- The rear wall of a vehicle's hollow cross beam. Arms that carry the tracks stand out to the left and right.
- Datum: the underside of the beam's floor, on the centre line.
- Two upright webs stand 787.3 apart inside; the wall closes the space between them.
- The floor's edge meets the wall's inner face. The roof's underside is 1,030 up.
- On the far side of each web, in line with the wall, an arm's side plate and the upstand on it reach from 80 below the datum to 1,030 above it.
- Load: each arm brings 90 kNm of bending to this wall, and the two balance each other through it.
- Free-flooding in sea water.
- Vehicle mass matters.
- Two a year.

What matters here is that the arms' side plates continue across the beam. This wall lies in their plane, so their push and pull cross from web to web without bending the webs.

It is a plain rectangle, 787.3 × 1,000, cut from 12.7 mm S355 and welded to the webs and the floor. It stops 30 short of the roof.

Bending is carried near the top and bottom, so the middle can go. A window of 400 × 560 leaves bands 220 high above and below, with their centres 780 apart. The moment then puts 90 / 0.78 = 115 kN in each band: 115,000 / (220 × 12.7) = 41 MPa. That leaves plenty for the corners, where the stress crowds, and these have a radius of 80. The window takes out 22 kg. On each side 194 mm of full-height plate remains, to lead the arm's force into the bands.

CAD program (CadQuery, mm):

```python
"""Tail diaphragm. Sketch y is the height above the ground: the underside of the beam's floor, the brief's datum, is at y = 2560."""

import cadquery as cq

T13 = 12.7
WEB_X = 400
FLOOR_Z = 2560
MODULE_TOP = 3590
INNER_WINDOW = (400, 560)

WEB_IN = WEB_X - T13 / 2

window = (
    cq.Workplane("XY", origin=(0, 3060, 0))
    .box(*INNER_WINDOW, T13)
    .edges("|Z")
    .fillet(80)
)

result = (
    cq.Workplane("XY", origin=(0, FLOOR_Z, 0))
    .box(2 * WEB_IN, MODULE_TOP - 30 - FLOOR_Z, T13, centered=(True, False, True))
    .cut(window)
)
```
